- Upright wall at the tail of a towing robot; it carries the coupler and houses the lift actuator. 200 a year.
- Datum: middle of its rear face at the foot; x left, z up, in mm.
- It stands on a steel deck 720 wide. Two ribs meet its front at x ±225. A hood begins 79 ahead of the rear face.
- Coupler plate on the rear face: M10 at x ±111, z 35, 145 and 260.
- A lift fork, 43 wide, passes through at x 0 and sweeps z 218 to 348. Leave 25 under it for fingers.
- Rear units: switch and socket (50 bodies) at x -178, z 177 and 87; charging block 50 x 160 at x -290, z 185; camera at x -172, z 255; four M16 connectors near x 165, z 200.
- Sides: a 22 push button on the right, z 260; a 12 key tube on the left, z 68.
- Top: a guard over the fork, on two M5 at x ±60, 44 ahead of the rear face.
- Load: 785 N down, 447 behind the face; 650 N rearward pull.

The wall must be stiff against a load hung far behind it, and open to a dozen fittings. One laser-cut blank of 4 mm S235 gives every opening in place; two cheeks and a top flange are then folded forward, 76 mm deep, 3 mm clear of the hood. No tool is needed.

The lift actuator bears the load 40 mm ahead of the rear face, so the wall takes a moment of 785 N × 0.487 m = 382 N m. This and the coupler's own weight pull each top screw with about 0.9 kN. The flange carries that to the rib, 114 mm away: 103 N m over 3,850 mm³ is 27 MPa.

The fork's slot is 60 mm wide, starts at z 193, and runs out through the flange, so the rising fork has no edge to crush a hand against. That cuts the flange in the middle, and so the ribs must take each half.

Square reliefs of 13 mm free the bends where cheek and flange meet. The free edges, which the program draws sharp, are broken by 0.4 mm after cutting, since hands reach them.

CAD program (CadQuery, mm):

```python
"""Tow wall. The black box behind the hood: a web with two cheeks and a top flange. Its origin is the web's outer foot.

The constants give places from the floor under the drive axle, which lies 255 below that foot and 430 ahead of it."""

import cadquery as cq

SIDES = (1, -1)
CLEAR = {3: 3.4, 4: 4.5, 5: 5.5, 6: 6.6, 8: 9, 10: 11, 12: 13.5}
FINGER = 25  # ISO 13854 gap that doesn't crush a finger
CAMERA_HOLES = 70
CAMERA_LEAD_SLOT = (40, 12)
CHARGE_AT = (-290, 440)
CHARGE_BOSS = (160, 50, 12)
CHARGE_SCREW_X = 90
HOOD_Z = 255
CONTROL_HOLE = 22.3
CONTROL_NOTCH, CONTROL_NOTCH_AT = (3.3, 3), 11.5  # keeps a switch from turning
WALL_T, WALL_HALF, WALL_FRONT, WALL_Y, WALL_HIGH, WALL_BEND = 4, 354, 354, 430, 300, 6
WALL_RELIEF = WALL_BEND + WALL_T + 3  # where the bends of cheek and flange meet
WALL_NOTCH = 60  # the lift fork runs here
WALL_WINDOW, WALL_WINDOW_Z = (150, 130), 360  # the rear plate shuts it
ISOLATOR_AT = (-178, 432)
SOCKET_AT = (-178, 342)
WALL_UNIT_HOLE = 52
WALL_UNIT_SCREWS = 54
REAR_CAMERA_AT = (-172, 510)
RELEASE_AT = (388, 515)  # in the wall's right cheek, so that nobody stands between tugger and cart to hold it
KEY_GUIDE_HOLE = 12.2
BULKHEADS_AT, BULKHEAD_HOLE = {"clamp": (140, 470), "brake": (170, 470), "encoder": (200, 470), "hook": (155, 420)}, 16.3  # the coupler's leads unplug here
LIFT = 100
REAR_BOLT_X, REAR_BOLT_ZS = 111, (290, 400, 515)
LIFT_Y, FOOT_PIN_Z, ACTUATOR_DEAD = 390, 283, 105  # pin to pin: the stroke and 105
LIFT_PIN_Z = FOOT_PIN_Z + LIFT + ACTUATOR_DEAD
FORK_HIGH = 30
FORK_SLOT_Z = LIFT_PIN_Z - FORK_HIGH / 2 - FINGER
GUARD = (96, 56, 75)
GUARD_FOOT = 72
GUARD_Y = 386


def corners(dx, dy):
    return [(sx * dx / 2, sy * dy / 2) for sx in SIDES for sy in SIDES]


GUARD_HOLES = [(side * (GUARD[0] / 2 + GUARD_FOOT) / 2, GUARD_Y) for side in SIDES]
REAR_BOLTS = [(side * REAR_BOLT_X, z) for side in SIDES for z in REAR_BOLT_ZS]
WALL_UNIT_HOLES = [(x + dx, z + dz) for x, z in (ISOLATOR_AT, SOCKET_AT) for dx, dz in corners(WALL_UNIT_SCREWS, WALL_UNIT_SCREWS)]
GEAR_CASE_Z = 16
CRANK_Z = FOOT_PIN_Z + GEAR_CASE_Z + 24

t, deep, relief = WALL_T, WALL_Y - WALL_FRONT, WALL_RELIEF
low = (True, False, False)

# web and cheeks
inside = (
    cq.Workplane(origin=(0, -deep, 0))
    .box(2 * (WALL_HALF - t), deep - t, WALL_HIGH, centered=low)
    .edges("|Z and >Y")
    .fillet(WALL_BEND)
)
wall = (
    cq.Workplane(origin=(0, -deep, 0))
    .box(2 * WALL_HALF, deep, WALL_HIGH, centered=low)
    .edges("|Z and >Y")
    .fillet(WALL_BEND + t)
    .cut(inside)
    .cut(cq.Workplane(origin=(0, 0, WALL_HIGH)).box(2 * WALL_HALF, 2 * relief, 2 * relief))
)

# top flange
under = (
    cq.Workplane(origin=(0, -deep, WALL_HIGH - relief))
    .box(2 * (WALL_HALF - relief), deep - t, relief - t, centered=low)
    .edges("|X and >Y and >Z")
    .fillet(WALL_BEND)
)
flange = (
    cq.Workplane(origin=(0, -deep, WALL_HIGH - relief))
    .box(2 * (WALL_HALF - relief), deep, relief, centered=low)
    .edges("|X and >Y and >Z")
    .fillet(WALL_BEND + t)
    .cut(under)
)
reach = (  # the flange reaches out to the cheeks
    cq.Workplane(origin=(0, -deep, WALL_HIGH - t))
    .box(2 * (WALL_HALF - t - 0.5), deep - relief, t, centered=low)
)
wall = wall.union(flange).union(reach)

notch = (
    cq.Workplane("XZ", origin=(0, 1, -HOOD_Z))
    .center(0, FORK_SLOT_Z + WALL_HIGH / 2)
    .rect(WALL_NOTCH, WALL_HIGH)
    .extrude(deep + 2)
    .edges("|Y")
    .fillet(8)
)
wall = wall.cut(notch)

# openings in the web
web = cq.Workplane("XZ", origin=(0, 0, -HOOD_Z))
camera_x, camera_z = REAR_CAMERA_AT
charge_x, charge_z = CHARGE_AT
window = web.center(0, WALL_WINDOW_Z).rect(*WALL_WINDOW).extrude(t).edges("|Y").fillet(20)
charge = (
    web.center(charge_x, charge_z)
    .rect(CHARGE_BOSS[1] + 2, CHARGE_BOSS[0] + 2)
    .extrude(t)
    .edges("|Y")
    .fillet(4)
)
wall = (
    wall.cut(web.pushPoints(REAR_BOLTS).circle(CLEAR[10] / 2).extrude(t))
    .cut(web.pushPoints([ISOLATOR_AT, SOCKET_AT]).circle(WALL_UNIT_HOLE / 2).extrude(t))
    .cut(web.pushPoints(WALL_UNIT_HOLES).circle(2.5).extrude(t))  # M5
    .cut(web.pushPoints(list(BULKHEADS_AT.values())).circle(BULKHEAD_HOLE / 2).extrude(t))
    .cut(web.center(camera_x, camera_z).slot2D(*CAMERA_LEAD_SLOT).extrude(t))
    .cut(web.center(camera_x, camera_z).rarray(CAMERA_HOLES, 1, 2, 1).circle(CLEAR[4] / 2).extrude(t))
    .cut(window)
    .cut(charge)
    .cut(web.center(charge_x, charge_z).rarray(1, 2 * CHARGE_SCREW_X, 1, 2).circle(2.5).extrude(t))  # M5
)

# openings in the cheeks
release = (
    cq.Workplane(cq.Plane((-WALL_HALF, RELEASE_AT[0] - WALL_Y, RELEASE_AT[1] - HOOD_Z), (0, -1, 0), (-1, 0, 0)))
    .circle(CONTROL_HOLE / 2)
    .extrude(-t)
    .pushPoints([(0, CONTROL_NOTCH_AT)])
    .rect(*CONTROL_NOTCH)
    .extrude(-t)
)
key_guide = (
    cq.Workplane("YZ", origin=(WALL_HALF, LIFT_Y - WALL_Y, CRANK_Z - HOOD_Z))
    .circle(KEY_GUIDE_HOLE / 2)
    .extrude(-t)
)
guard_holes = (  # M5
    cq.Workplane(origin=(0, -WALL_Y, WALL_HIGH))
    .pushPoints(GUARD_HOLES)
    .circle(2.5)
    .extrude(-t)
)
wall = wall.cut(release).cut(key_guide).cut(guard_holes)

result = wall
```
